This is the deck of a small quadcopter frame: it carries the electronics and holds four arms against its underside, and 500 are needed a year. From a datum on the centre line, with x toward the tail, M3 posts 5 mm across stand on it at x -57.2 and -17 (y ±10) and at x 38.8 (y ±8), M2 arm screws come up from below at (-59.2, ±26.0) and (3.6, ±25.5) and need a thread above, and two boards with 20 x 20 mm M2 patterns centre on x -36.9 and 9.6. Each motor lifts 6 N and levers its arm up against the deck with as much as 28 N at the M2 screw; the arms swing under the front board's screws for packing, a camera cage stands ahead of x -63.2, and the deck must be light and must not short the boards.

Boards and bare wires lie on this deck, so it is phenolic laminate, which insulates. It is 1.5 mm thick, drilled, countersunk and routed in one set-up with the underside up.

The outline follows the fixings. Lobes of 4.8 mm radius reach out to the arm screws, and the edge draws in between them. The front edge stops at x -62 in the middle and slants forward to the lobes, which leaves 0.8 mm behind the cage at its outer faces, 12.3 mm off the centre line.

The plate is too thin to tap, so each arm screw gets a 3.7 mm hole for a press nut set from above. The screw then pulls the nut into the plate, not out of it.

The front board's four holes are countersunk to 4.4 mm from below, so flush screw heads let the arms pass. The rear board's holes are plain, 2.2 mm.

Five windows along the centre line remove about 670 mm² that carries little load. Their corners have radii of 1.5 to 2.5 mm, which a 2 mm cutter can follow.

CAD program (CadQuery, mm):

```python
"""Middle plate."""

from math import asin, atan2, cos, hypot, sin, sqrt, tau
import cadquery as cq

PLATE_T = 1.5
WHEELBASE, MOTOR_ROWS, FRONT_TRACK = 208, 134.6, 170  # the 5.2 inch propellers of one side pass each other
FRONT_MOTOR = (-66.8, FRONT_TRACK / 2)
REAR_MOTOR = (FRONT_MOTOR[0] + MOTOR_ROWS, sqrt(WHEELBASE**2 - MOTOR_ROWS**2) - FRONT_TRACK / 2)
FRONT_POST, MIDDLE_POST, REAR_POST = (-57.2, 10), (-17, 10), (38.8, 8)
M2_HOLE = 2.2
M3_HOLE = 3.1
FRONT_ROOT, REAR_ROOT = 16.1, 25.8  # post to pivot


def arm_line(post, motor, root):
    """The place of an arm's pivot, on the line from post to motor."""
    angle = atan2(motor[1] - post[1], motor[0] - post[0])
    return post[0] + root * cos(angle), post[1] + root * sin(angle)


FRONT_PIVOT = arm_line(FRONT_POST, FRONT_MOTOR, FRONT_ROOT)
REAR_PIVOT = arm_line(MIDDLE_POST, REAR_MOTOR, REAR_ROOT)
STACK, STACK_X, VIDEO_X = 20, -36.9, 9.6  # 20 x 20 M2 patterns for the flight stack and the video transmitter
LOBE_R = 4.8
STACK_SINK = 4.4  # for the owner's ISO 7046 M2 stack screws: their heads lie flush under the middle plate, clear of the arms' roots
NUT_HOLE = 3.7
LOBES = [(*REAR_PIVOT, LOBE_R), (-22.6, 24.3, -10), (-46.7, 21.3, -7), (*FRONT_PIVOT, LOBE_R)]
MIDDLE_EDGE = [(42.6, 0, -4.3), (*REAR_POST, 3.9), (31.5, 15.6, -5), (24.9, 14.2, -3), (VIDEO_X + STACK / 2, STACK / 2, 3.6),
               (14.3, 14.9, -3), (7, 16.8, -4.3), *LOBES, (-67, 9, -5)]
MIDDLE_WINDOWS = [(-43.5, -30.5, 13, 13, 2.5), (-24.3, -20, 13, 13, 1.5), (-14, -3.2, 13.4, 13.4, 2.5),
                  (1.8, 17.5, 12.2, 11.4, 2.5), (21.3, 34, 11.2, 10.2, 2.5)]  # from x, to x, the two widths, corner radius
SIDES = (-1, 1)


def pair(point):
    return [(point[0], side * point[1]) for side in SIDES]


def mirrored(half):
    """A whole outline from its +y half, given from the +x end."""
    return [*half, *((x, -y, r) for x, y, r in reversed(half) if y)]


def outline(circles):
    """The closed wire around a row of circles and their tangents, taken anticlockwise."""
    following = circles[1:] + circles[:1]
    headings = [atan2(v - y, u - x) + asin((r - s) / hypot(u - x, v - y)) for (x, y, r), (u, v, s) in zip(circles, following)]

    def touch(circle, heading):
        return circle[0] + circle[2] * sin(heading), circle[1] - circle[2] * cos(heading)

    wire = cq.Workplane("XY").moveTo(*touch(circles[0], headings[-1]))
    for circle, after, come, go in zip(circles, following, headings[-1:] + headings, headings):
        turn = (go - come) % tau if circle[2] > 0 else -((come - go) % tau)
        wire = wire.threePointArc(touch(circle, come + turn / 2), touch(circle, go)).lineTo(*touch(after, go))
    return wire.close()


def window(x0, x1, w0, w1, r):
    return outline(mirrored([(x1 - r, w1 / 2 - r, r), (x0 + r, w0 / 2 - r, r)]))


plate = outline(mirrored(MIDDLE_EDGE)).extrude(PLATE_T)
for sizes in MIDDLE_WINDOWS:
    plate = plate.cut(window(*sizes).extrude(PLATE_T))

result = (
    plate.faces(">Z").workplane(origin=(0, 0, 0))
    .pushPoints([*pair(FRONT_POST), *pair(MIDDLE_POST), *pair(REAR_POST)])
    .hole(M3_HOLE)
    .pushPoints([*pair(FRONT_PIVOT), *pair(REAR_PIVOT)])
    .hole(NUT_HOLE)
    .faces(">Z").workplane(origin=(VIDEO_X, 0, 0))
    .rarray(STACK, STACK, 2, 2)
    .hole(M2_HOLE)
    .faces("<Z").workplane(origin=(STACK_X, 0, 0))
    .rarray(STACK, STACK, 2, 2)
    .cskHole(M2_HOLE, STACK_SINK, 90)
)
```
